A carrier hangs on a cylinder rod and drives two gripper needles. Origin: the rod axis, 0.5 mm outside the barrel's end with the rod home; x outwards, z towards the needles.

- Rod: 5.96 mm, ends at x = 1.5, M3 thread inside.
- Barrel: 25 mm square, ends at x = −0.5, top at z = 12.5. Its end face is solid from 7.8 mm off the axis.
- Needles: 1.98 mm, parallel to x at z = 17.8, y = 10.2 and −7.5; tails at x = −18, points towards −x. Together they push back with 55 N. They must be replaceable.
- Stroke: 10 mm outwards. An M5 × 18 screw with lock nut must limit the return anywhere in that range.
- A round 4 mm switch may sit in either of two slots at the barrel's corner, centred at y = −5.8, z = 9.5 and y = −9.5, z = 5.8, its lead leaving outwards.
- Room: x above −37, y within ±14, z below 27.
- Light, since it stops hard. 1,200 a year.

The needles lie above the barrel and the rod ends beyond it, so the part is an L. I mill it from 6061-T6, with needle bores and rod seat last, in one holding, so they are parallel.

The slab is 10 mm thick and passes 0.3 mm over the barrel. Each needle stands on the floor of a 10 mm bore, reamed to 2 mm, which takes the thrust. An M3 set screw only keeps it in.

The leg is 5 mm thick. At its weakest, through the rod's seat and screw, about 12 mm of full width is left: 55 × 17.8 mm / 51 mm³ = 19 MPa. A 6 mm seat centres the rod, and a countersunk M3 holds it. The stop screw sits at z = 8, where it meets the barrel's end face.

A hollow of 22 × 13 × 7.5 mm under the slab saves over 5 g. A rebate along the slab's lower edge, on the switch's side, clears the switch. The switch goes in the lower slot, and its lead leaves through a notch in the leg, 5 mm wide, centred at z = 5.8 and open from the leg's edge in to y = −7. A 5.5 mm hole at y = −8.8, z = 8.8 would miss the lead: its centre is 3.1 mm from that of either slot, so the leg would pinch the lead against the barrel. The same room at the upper slot would cut 1.1 mm under the lock nut's corners.

A 5.5 mm hole on the leg's other side saves 0.3 g. Across the notch, the stop screw and this hole about 10 mm of width is left, but the needles' arm is only 10 mm there: 55 × 10 mm / 42 mm³ = 13 MPa.

CAD program (OpenSCAD, mm):

```openscad
// Carrier.

$fn = 96;
EPS = 0.01;

EDGE = 0.3;  // edge break and lead-in
PITCH = [[3, 0.5], [4, 0.7], [5, 0.8], [6, 1]];  // ISO metric coarse
DRILL_POINT = 140;
M3_CLEAR = 3.4;
M3_MOUTH = 3.6;
HEAD_D = 25;
NEEDLE_HELD = 10;
NEEDLE_DRILL = 1.9;
NEEDLE_REAMED = NEEDLE_HELD - 0.5;
NEEDLE_UP = 17.8;  // from the rod's axis
NEEDLE_Y = [10.2, -7.5];  // off centre, so that they pass the needles of a like carrier that faces this one
NEEDLE_BORE = 2;
NEEDLE_SCREW_IN = 5.5;
CARRIER_L = 33;
CARRIER_T = 10;
LEG_T = 5;
CARRIER_TOP = NEEDLE_UP + CARRIER_T / 2;
CARRIER_UNDER = CARRIER_TOP - CARRIER_T;
COVE_R = 5.5;
COVE_BLEND = 1.5;
LEG_ROOT_R = 0.5;
NOSE_EDGE = 0.6;
// clears a switch at the barrel's corner
REBATE_H = 3;
REBATE_W = 2.5;
REBATE_GAP = 5;
REBATE_R = 3;
REBATE_BLEND = 2.5;
// lightens the leg
LEG_HOLE_D = 5.5;
LEG_HOLE_AT = 8.8;
// for a switch's lead, in line with the lower slot
NOTCH_W = 5;
NOTCH_AT = [-9.5, 5.8];
ROD_SEAT_D = 6;
ROD_SEAT = 1.5;
CARRIER_SINK = 6.9;
HOLLOW_L = 22;
HOLLOW_W = 13;
HOLLOW_DEPTH = 7.5;
HOLLOW_R = 3.5;
HOLLOW_AT = [-14, (NEEDLE_Y[0] + NEEDLE_Y[1]) / 2];
STOP_UP = 8;

inner = LEG_T - CARRIER_L;
half = HEAD_D / 2;

// The room that a drill leaves under z = 0.
module drilled(d, depth) {
    point = d / 2 / tan(DRILL_POINT / 2);
    rotate_extrude()
        polygon([[0, EPS], [0, -depth - point], [d / 2, -depth], [d / 2, EPS]]);
}

// The room of a flat-bottomed seat under z = 0, with its lead-in.
module pilot_seat(d, depth) {
    rotate_extrude()
        polygon([
            [0, EPS], [0, -depth], [d / 2, -depth], [d / 2, -EDGE],
            [d / 2 + EDGE, 0], [d / 2 + EDGE, EPS]
        ]);
}

function tap_drill_depth(d, depth) = depth + 2 * lookup(d, PITCH);

// The room of a blind tapped hole under z = 0.
module tapped(d, depth) {
    drilled(d - lookup(d, PITCH), tap_drill_depth(d, depth));
    translate([0, 0, -depth]) cylinder(d = d, h = depth + EPS);
}

// A clear hole through the leg, down from z = 0.
module leg_hole(d) {
    translate([0, 0, -LEG_T - EPS]) cylinder(d = d, h = LEG_T + 2 * EPS);
}

module rounded_rectangle(size, r) {
    offset(r = r) square([size.x - 2 * r, size.y - 2 * r], center = true);
}

// The points of an arc, without its last one.
function arc(centre, r, from, to) =
    let (n = ceil($fn * abs(to - from) / 360))
    [for (i = [0 : n - 1])
        let (a = from + (to - from) * i / n)
        centre + r * [cos(a), sin(a)]];

// The carrier from the side: a slab, a leg, and a cove between them.
// All its edges lie inset into the material.
function carrier_outline(inset = 0) =
    let (
        left = inner + inset,
        right = LEG_T - inset,
        under = CARRIER_UNDER + inset,
        top = CARRIER_TOP - inset,
        bottom = STOP_UP - half + inset,
        nose = NOSE_EDGE - (2 - sqrt(2)) * inset,
        root = [-LEG_ROOT_R, CARRIER_UNDER - LEG_ROOT_R],
        cove = [LEG_T, CARRIER_TOP],
        reach = sqrt(pow(COVE_R + COVE_BLEND, 2) - pow(COVE_BLEND, 2)),
        lean = asin(COVE_BLEND / (COVE_R + COVE_BLEND)),
        leg_blend = cove - [COVE_BLEND, reach],
        top_blend = cove - [reach, COVE_BLEND]
    )
    concat(
        [[left, under + nose], [left + nose, under]],
        arc(root, LEG_ROOT_R + inset, 90, 0),
        [[inset, root.y], [inset, bottom], [right, bottom]],
        arc(leg_blend, COVE_BLEND - inset, 0, 90 - lean),
        arc(cove, COVE_R + inset, 270 - lean, 180 + lean),
        arc(top_blend, COVE_BLEND - inset, lean, 90),
        [[top_blend.x, top], [left + nose, top], [left, top - nose]]
    );

// The outline across the full width, with the edges of both sides broken.
module carrier_blank() {
    sections = [[-half, EDGE], [-half + EDGE, 0], [half - EDGE, 0], [half, EDGE]];
    n = len(carrier_outline());
    polyhedron(
        points = [for (s = sections) for (p = carrier_outline(s[1])) [p.x, s[0], p.y]],
        faces = concat(
            [[for (i = [n - 1 : -1 : 0]) i]],
            [for (k = [0 : 2]) for (i = [0 : n - 1])
                let (
                    j = (i + 1) % n,
                    a = k * n + i,
                    b = k * n + j,
                    c = (k + 1) * n + j,
                    d = (k + 1) * n + i
                )
                for (triangle = [[a, b, c], [a, c, d]]) triangle],
            [[for (i = [0 : n - 1]) 3 * n + i]]
        ),
        convexity = 6
    );
}

difference() {
    carrier_blank();

    // the leg's round end
    translate([-EPS, 0, 0]) rotate([90, 0, 90])
        linear_extrude(LEG_T + 2 * EPS, convexity = 4)
            translate([0, STOP_UP]) difference() {
                translate([-HEAD_D, -HEAD_D]) square([2 * HEAD_D, HEAD_D]);
                circle(half);
            }

    // the notch for the lead, open to the leg's edge
    translate([-EPS, 0, 0]) rotate([90, 0, 90])
        linear_extrude(LEG_T + 2 * EPS)
            translate(NOTCH_AT) {
                circle(d = NOTCH_W);
                translate([-half, -NOTCH_W / 2]) square([half, NOTCH_W]);
            }

    // the rebate, with a blend into the nose
    translate([0, 0, CARRIER_UNDER - EPS])
        linear_extrude(REBATE_H + EPS, convexity = 4) {
            translate([-REBATE_GAP - CARRIER_L / 2, REBATE_W - half - HEAD_D / 2])
                rounded_rectangle([CARRIER_L, HEAD_D], REBATE_R);
            translate([inner + REBATE_BLEND, REBATE_W + REBATE_BLEND - half])
                difference() {
                    translate([-REBATE_BLEND - EPS, -REBATE_BLEND - EPS])
                        square(REBATE_BLEND + EPS);
                    circle(REBATE_BLEND);
                }
        }

    // the hollow
    translate([HOLLOW_AT.x, HOLLOW_AT.y, CARRIER_UNDER - EPS])
        linear_extrude(HOLLOW_DEPTH + EPS)
            rounded_rectangle([HOLLOW_L, HOLLOW_W], HOLLOW_R);

    // the leg's holes
    translate([LEG_T, 0, 0]) rotate([90, 0, 90]) {
        leg_hole(M3_CLEAR);
        rotate_extrude()
            polygon([
                [0, EPS], [0, -CARRIER_SINK / 2],
                [CARRIER_SINK / 2, 0], [CARRIER_SINK / 2, EPS]
            ]);
        translate([0, STOP_UP]) leg_hole(5);
        translate([LEG_HOLE_AT, LEG_HOLE_AT]) leg_hole(LEG_HOLE_D);
    }

    rotate([0, -90, 0]) pilot_seat(ROD_SEAT_D, ROD_SEAT);

    for (y = NEEDLE_Y) {
        translate([inner, y, NEEDLE_UP]) rotate([0, -90, 0]) {
            pilot_seat(NEEDLE_BORE, NEEDLE_REAMED);
            translate([0, 0, -NEEDLE_HELD])
                cylinder(d = NEEDLE_DRILL, h = NEEDLE_HELD + EPS);
        }
        translate([inner + NEEDLE_SCREW_IN, y, CARRIER_TOP]) {
            tapped(3, CARRIER_T / 2);
            rotate_extrude()
                polygon([
                    [0, EPS], [0, -(M3_MOUTH - 3) / 2], [3 / 2, -(M3_MOUTH - 3) / 2],
                    [M3_MOUTH / 2, 0], [M3_MOUTH / 2, EPS]
                ]);
        }
    }
}
```
